The tall upper end of an egg-shaped trinket box, white and glossy like china, is glued into a hinged metal ring and swings back with it. Taking the ring's flat seat and the egg's axis as datum, the seat runs from radius 27.6 to 30.0, with a collar 1.4 mm high around it and, over 90 degrees at the hinge, an inner wall 3 mm high whose outer radius is 27.6 at the seat; the carton leaves 68 mm above the seat. Each of the 50,000 made a year may weigh 22 g at most, because it hangs behind the box when open and could tip it, yet people will pick up the loaded box by it, with 180 g hanging below.

Weight matters more than strength here: 180 g is only 1.8 N, spread round the whole glued edge.

The lid is compression moulded in melamine, then deflashed and buffed, for a hard gloss that passes for china. It is a plain dome 53 mm high, widest at its mouth, so that it leaves cavity and core without slides.

The edge is 2 mm thick, from radius 27.8 to 29.8 mm. That stands fully on the seat and leaves 0.2 mm for epoxy against the collar outside and the wall inside. An even 2 mm all over would weigh about 25 g, so the wall thins toward the top, to 1.4 mm at the crown. The lid then weighs about 20 g, and what is saved is the part farthest from the hinge ring.

The edge is flat and has no notches or lugs, so the lid can be glued in at any angle round its axis.

The part in FreeCAD (millimetres):

```python
"""Lid."""

import FreeCAD as App
import Part
from FreeCAD import Vector

HEIGHT = 100
SPLIT = 46  # floor to where the rims meet
SHELL_R = 29.8
FLANGE_T = 0.8  # the rim's flange, on which each shell's edge stands
SEAM = 0.2  # between the shut flanges, so that the hinge can't hold the lid ajar
LID_Z = SEAM + FLANGE_T  # the lid's edge, above the split
LID_H = HEIGHT - SPLIT - LID_Z
LID_WALL, LID_CROWN = 2, 1.4  # at the edge and at the top
LID_OUTSIDE = [(SHELL_R, 0), (29.4, 19), (29.2, 32), (16.5, LID_H)]
LID_INSIDE = [(SHELL_R - LID_WALL, 0), (27.6, 19), (27.8, 21), (25, 38), (13, LID_H - LID_CROWN)]


def dome(curve):
    """A solid end of the egg, edge on z = 0, closed square to its axis."""
    points = [Vector(r, 0, z) for r, z in [*curve, (0, curve[-1][1])]]
    bezier = Part.BezierCurve()
    bezier.setPoles(points)
    lines = Part.makePolygon([points[-1], Vector(0, 0, 0), points[0]])
    profile = Part.Face(Part.Wire([bezier.toShape(), *lines.Edges]))
    return profile.revolve(Vector(0, 0, 0), Vector(0, 0, 1), 360)


lid = dome(LID_OUTSIDE).cut(dome(LID_INSIDE))

result = lid
Part.show(result)
```
